This part joins a robot's shoulder reducer to its upper arm and lets the harness through. Datum: the reducer carrier's face, z toward the arm.

- Carrier: 54 mm recess, 5 deep; twelve M10 threads on an 80 circle, the first 15° from +x; a 6 mm dowel at x -20.
- Arm: face at z 60 with a 56 mm pilot bore. Six M10 bolts come through it on a 184 circle, from 90° to 270° in steps of 36°. An 8 mm dowel stands at x -92.
- Harness: passes the arm by an arc slot at radius 86, 20 wide, 44° long between the centres of its round ends, centred on +x. It rolls round our part below z 40, down to a radius of 76.
- A dry PTFE lip for a 200 mm track runs at z 42 to 49. Beyond it, up to z 58, our part turns inside a fixed 204 mm bore.

Torque is 760 N m held and 1,500 N m at peak. Make 1,000 a year.

The harness needs the space round the middle and the lip needs a 200 mm track, so the shape is a mushroom: a 100 mm hub up to z 40 and a 20 mm thick flange above it. It is turned from 6061-T6 bar, then drilled and slotted.

Twelve M10 screws at 25 kN hold by friction 12 x 25,000 x 0.15 x 0.040 = 1,800 N m, above the 1,500 N m peak. Their heads seat at z 49 and end at z 59, which leaves the arm's face free. The flange is tapped right through for the arm's bolts.

Pilots on both faces centre the joint, and the dowels only clock it. The 6 mm dowel's hole is relieved to 9 mm over its top 20 mm, as a reamer would otherwise have the full length to cut. The flange has the same arc slot as the arm, so its rim closes the joint all round.

Bare aluminium would wear under a dry lip, so the plate still needs hard-anodising, to about 40 µm. Half of that grows outward, which would use up the pilots' 0.04 mm of play and close the dowel holes, so pilots, dowel holes and threads are masked.

The model, in CadQuery:

```python
"""J2 output plate. Here z = 0 lies 20 mm above the carrier's face, so the arm's face is at z = 40."""

from math import cos, radians, sin, tan
import cadquery as cq

LEAD_IN = 0.5
SLIP = 0.04
CLEARANCE = {3: 3.4, 4: 4.5, 5: 5.5, 6: 6.6, 8: 9, 10: 11}
COUNTERBORE = {3: 6.5, 4: 8, 5: 10, 6: 11, 8: 15, 10: 18}
DRILL_POINT = 140
CARRIER_FACE = 110
OUTPUT_D, OUTPUT_T, OUTPUT_HUB_D, OUTPUT_CIRCLE, OUTPUT_PILOT, ARM_PILOT = 200, 20, 100, 80, 54, 56
OUTPUT_HUB = 20
OUTPUT_WINDOW_R = 86
OUTPUT_WINDOW_W = 20
OUTPUT_WINDOW_ARC = 44
DOWEL_RELIEF_D = 9
ARM_IN = 150
ARM_BOLT_CIRCLE, ARM_BOLT_STEP = 184, 36
OUTPUT_H = ARM_IN - CARRIER_FACE


def disc(diameter, z0, z1):
    return cq.Workplane("XY", origin=(0, 0, z0)).circle(diameter / 2).extrude(z1 - z0)


def output_window():
    a, w = radians(OUTPUT_WINDOW_ARC / 2), OUTPUT_WINDOW_W / 2
    inner, outer = OUTPUT_WINDOW_R - w, OUTPUT_WINDOW_R + w
    tip_x = OUTPUT_WINDOW_R * cos(a) - w * sin(a)
    tip_y = OUTPUT_WINDOW_R * sin(a) + w * cos(a)
    return (
        cq.Workplane("XY")
        .moveTo(inner * cos(a), -inner * sin(a))
        .threePointArc((inner, 0), (inner * cos(a), inner * sin(a)))
        .threePointArc((tip_x, tip_y), (outer * cos(a), outer * sin(a)))
        .threePointArc((outer, 0), (outer * cos(a), -outer * sin(a)))
        .threePointArc((tip_x, -tip_y), (inner * cos(a), -inner * sin(a)))
        .close()
        .extrude(OUTPUT_H)
    )


def dowel_hole(x, z, diameter, depth):
    r = diameter / 2
    point = r / tan(radians(DRILL_POINT / 2))
    return (
        cq.Workplane("XZ", origin=(x, 0, z))
        .polyline([(0, -depth - 1 - point), (r, -depth - 1), (r, 0), (0, 0)])
        .close()
        .revolve(360, (0, 0), (0, 1))
    )


hub = disc(OUTPUT_HUB_D, -OUTPUT_HUB, OUTPUT_H - OUTPUT_T).edges("<Z").chamfer(LEAD_IN)
flange = disc(OUTPUT_D, OUTPUT_H - OUTPUT_T, OUTPUT_H).edges("%CIRCLE").chamfer(LEAD_IN)
carrier_pilot = disc(OUTPUT_PILOT - SLIP, -OUTPUT_HUB - 4, -OUTPUT_HUB).edges("<Z").chamfer(LEAD_IN)
arm_pilot = disc(ARM_PILOT - SLIP, OUTPUT_H, OUTPUT_H + 5).edges(">Z").chamfer(LEAD_IN)

arm_face = cq.Workplane("XY", origin=(0, 0, OUTPUT_H))
pilot_face = cq.Workplane("XY", origin=(0, 0, OUTPUT_H + 5))

plate = hub.union(flange).union(carrier_pilot).union(arm_pilot).cut(output_window())

# carrier screws
plate = (
    plate.copyWorkplane(arm_face)
    .polarArray(OUTPUT_CIRCLE / 2, 15, 360, 12)
    .cboreHole(CLEARANCE[10], COUNTERBORE[10], OUTPUT_H - 29)
)

# arm bolts
plate = (
    plate.copyWorkplane(arm_face)
    .polarArray(ARM_BOLT_CIRCLE / 2, 90, 5 * ARM_BOLT_STEP, 6)
    .hole(10)
)

plate = plate.cut(dowel_hole(-ARM_BOLT_CIRCLE / 2, OUTPUT_H, 8, 8))

# in a long hub the dowel's hole is relieved from above
plate = (
    plate.copyWorkplane(pilot_face)
    .pushPoints([(-20, 0)])
    .cboreHole(6, DOWEL_RELIEF_D, OUTPUT_HUB)
)

result = plate
```
